A servo motor drives a robot's wrist tilt through a gear pair, a long shaft, two mitre gears and an 81:1 reducer, and this is the motor's half of that first pair. From the motor's flange face, its 19 mm shaft has a shoulder at 8 mm and ends at 55, with an M6 thread in the end and a 6 × 6 key from 10 to 32. The mate has 53 teeth, module 2, on an axis 90 mm away, from 47 to 61. Two other gears turn on that same axis: one 100 mm across from 33 to 45, one 140 across from 73 to 87. Motor and pinion go in together through a 95 mm bore. Expect 12 N·m at peak, 3,000 rpm and constant reversing, in grease, on 300 robots a year.

Ninety millimetres at module 2 means 90 teeth in all, so this wheel has 37. At 78 mm over the tips it still passes the 95 mm bore. Its teeth run from 47 to 62, between the two neighbouring gears: 2 mm past the first and 11 short of the second.

The hub back to the shaft's shoulder is only 32 across, which leaves 24 mm to the 100 mm gear beside it. The keyway is blind, so it is slotted into a relief groove, 26 across and 4 wide, where the tool runs out. That groove leaves the thinnest wall, 3 mm; at 12 N·m it sees about 3 MPa.

A 5 mm web closes the end. An M6 screw through it pulls the hub against the shaft's shoulder. The steel is 16MnCr5, hobbed and case-hardened, with the bore ground last.

The part in build123d (millimetres):

```python
"""J5 pinion."""

import math
from typing import NamedTuple
from build123d import *

HERE = Pos(0, 0, 0)
LEAD_IN, LEAD_SLOPE = 0.5, 0.4  # the chamfer on outer corners and at the bore's mouth; the slope of long tapers, of which this part has none


def up(z):
    return Pos(0, 0, z)


def polar(r, angle):
    return r * math.cos(math.radians(angle)), r * math.sin(math.radians(angle))


def corners(x, y):
    return (x, y), (-x, y), (-x, -y), (x, -y)


CENTRE = ((0, 0),)


class Motor(NamedTuple):
    name: str
    frame: float
    length: float
    notch: float
    flange: float
    cap: float
    cap_length: float
    pilot: float
    circle: float
    screw: int
    shaft: float
    shaft_length: float
    key: tuple  # DIN 6885: width, height, depth in the shaft, length
    end_screw: int
    power: tuple  # socket: distance from the flange face, diameter, reach from the axis
    signal: tuple
    grams: int


WRIST_MOTOR = Motor("AC servo motor 110 frame 380 V 1.5 kW 5 N m with 24 V brake, thermal protector and absolute encoder",
                    110, 208, 18, 12, 68, 46, 95, 130, 8, 19, 55, (6, 6, 3.5, 22), 6, (106, 40, 104), (178, 32, 82), 8000)
SHAFT_SHOULDER = 8
BACKLASH = 0.1  # the flanks stay as hobbed and hardened, for the shop has no gear grinder


class Gear(NamedTuple):
    module: float
    teeth: int
    z0: float
    z1: float
    backlash: float = BACKLASH

    @property
    def tip(self):
        return round(self.module * (self.teeth + 2), 1)

    @property
    def hub_bore(self):
        """Over the teeth of a hub that slides on it as a spline."""
        return round(self.module * (self.teeth - 1), 1)

    def centres(self, mate):
        return self.module * (self.teeth + mate.teeth) / 2


J1_PINION = Gear(2, 24, 102, 123)
J4_PINION = Gear(2, 22, 72, 88)
J5_PINION = Gear(2, 37, 47, 62)
J6_PINION = Gear(2, 42, 32, 46)


def outline(points, plane=Plane.XY):
    """A closed sketch through corners (x, y) or (x, y, radius)."""
    area = sum(a[0] * b[1] - a[1] * b[0] for a, b in zip(points, [*points[1:], points[0]]))
    with BuildSketch(plane) as s:
        Polygon(*[p[:2] for p in (points if area > 0 else points[::-1])], align=None)
        for x, y, r in (p for p in points if len(p) == 3):
            fillet(s.vertices().sort_by_distance((x, y, 0))[0], r)
    return s.sketch


def discs(d, points=CENTRE):
    with BuildSketch() as s:
        with Locations(*points):
            Circle(d / 2)
    return s.sketch


def oblong(x, y, r=0):
    return outline([(*p, r) if r else p for p in corners(x / 2, y / 2)])


def pad(sketch, z0, z1, at=HERE, taper=0, mode=Mode.ADD):
    extrude(at * up(z0) * sketch, z1 - z0, taper=taper, mode=mode)


def pocket(sketch, z0, z1, at=HERE):
    pad(sketch, z0, z1, at, mode=Mode.SUBTRACT)


def spin(profile, at=HERE, mode=Mode.ADD, arc=360):
    """Revolves corners (radius, z) about the z axis of at."""
    revolve(at * outline(profile, Plane.XZ), Axis(at), arc, mode=mode)


class Turned(NamedTuple):
    """Steps (diameter, z at which it ends) from start on, outside and in the bore; every outer corner is chamfered."""
    start: float
    outside: tuple
    bore: tuple = ()
    edge: float = LEAD_IN
    lead: tuple = ()  # a long taper in place of a chamfer: step, 0 at its start or 1 at its end, length
    mouth: float = 0  # another chamfer at the bore's start

    def side(self, steps, sign):
        points, z = [], self.start
        for k, (d, end) in enumerate(steps):
            edge = self.edge if sign > 0 or d > 14.5 else 0  # small bores are only deburred
            before, after = (min(edge, max(0, sign * (d - steps[n][0]) / 4)) if 0 <= n < len(steps) else edge for n in (k - 1, k + 1))
            cuts = [(before, before), (after, after)]
            if sign > 0 and self.lead[:1] == (k,):
                cuts[self.lead[1]] = LEAD_SLOPE * self.lead[2], self.lead[2]
            if sign < 0 and k == 0 and self.mouth:
                cuts[0] = self.mouth, self.mouth
            points += [(d / 2 - sign * cuts[0][0], z), (d / 2, z + cuts[0][1])] if d and before else [(d / 2, z)]
            points += [(d / 2, end - cuts[1][1]), (d / 2 - sign * cuts[1][0], end)] if d and after else [(d / 2, end)]
            z = end
        return points

    @property
    def end(self):
        return self.outside[-1][1]

    def profile(self):
        return self.side(self.outside, 1) + self.side(self.bore or ((0, self.end),), -1)[::-1]


KEYWAY_RELIEF = 4  # a groove in which the slotting tool runs out of a blind keyway
PINIONS = {J1_PINION: Turned(SHAFT_SHOULDER, ((54, 85), (41, J1_PINION.z0), (J1_PINION.tip, J1_PINION.z1)), ((35, 81), (9, 113), (14.5, J1_PINION.z1))),
           J4_PINION: Turned(SHAFT_SHOULDER, ((32, J4_PINION.z0), (J4_PINION.tip, J4_PINION.z1)), ((19, 57), (6.6, 80), (11, J4_PINION.z1))),
           J5_PINION: Turned(SHAFT_SHOULDER, ((32, J5_PINION.z0), (J5_PINION.tip, J5_PINION.z1)), ((19, 57), (6.6, J5_PINION.z1))),
           J6_PINION: Turned(SHAFT_SHOULDER, ((32, J6_PINION.z0), (J6_PINION.tip, J6_PINION.z1), (32, 62)), ((19, 57), (6.6, 62)))}


def half_gap(module, teeth, r, backlash=BACKLASH):
    """Half the angle of an involute tooth gap at radius r, in degrees."""
    def involute(a):
        return math.tan(a) - a
    pitch, pressure = module * teeth / 2, math.radians(20)
    roll = math.acos(min(1, pitch * math.cos(pressure) / r))
    return math.degrees((math.pi * module / 2 + backlash) / (2 * pitch) - involute(pressure) + involute(roll))


def tooth_gaps(g):
    """A tooth stands on +x."""
    pitch = g.module * g.teeth / 2
    root, tip = pitch - 1.25 * g.module, pitch + 1.2 * g.module
    low = max(root, pitch * math.cos(math.radians(20)))
    left, right = ([polar(r, side * half_gap(g.module, g.teeth, r, g.backlash)) for r in (root, low, pitch, tip)] for side in (1, -1))
    with BuildSketch() as gap:
        with BuildLine():
            ThreePointArc(*left[1:])
            ThreePointArc(*right[1:])
            Line(left[3], right[3])
            Polyline(*([left[1], left[0], right[0], right[1]] if low > root else [left[0], right[0]]))
        make_face()
    with BuildSketch() as s:
        with PolarLocations(0, g.teeth, 180 / g.teeth):
            add(gap.sketch)
    return s.sketch


def keyway_top(bore, key):
    return round(bore / 2 + key[1] - key[2] + 0.3, 1)


def keyway(bore, key, z0, z1):
    top = keyway_top(bore, key)
    pocket(oblong(top, key[0]), z0, z1, Pos(top / 2, 0))


def gear_wheel(blank, gear):
    spin(blank.profile())
    pocket(tooth_gaps(gear), gear.z0, gear.z1)


def pinion_keyway_end(m):
    return SHAFT_SHOULDER + m.key[3] + 5


def relief_size(bore, key):
    return math.ceil(math.hypot(2 * keyway_top(bore, key), key[0]))


gear = J5_PINION
m = WRIST_MOTOR

with BuildPart() as p:
    gear_wheel(PINIONS[gear], gear)
    keyway(m.shaft, m.key, SHAFT_SHOULDER, pinion_keyway_end(m))
    pocket(discs(relief_size(m.shaft, m.key)), pinion_keyway_end(m), pinion_keyway_end(m) + KEYWAY_RELIEF)

result = p.part
```
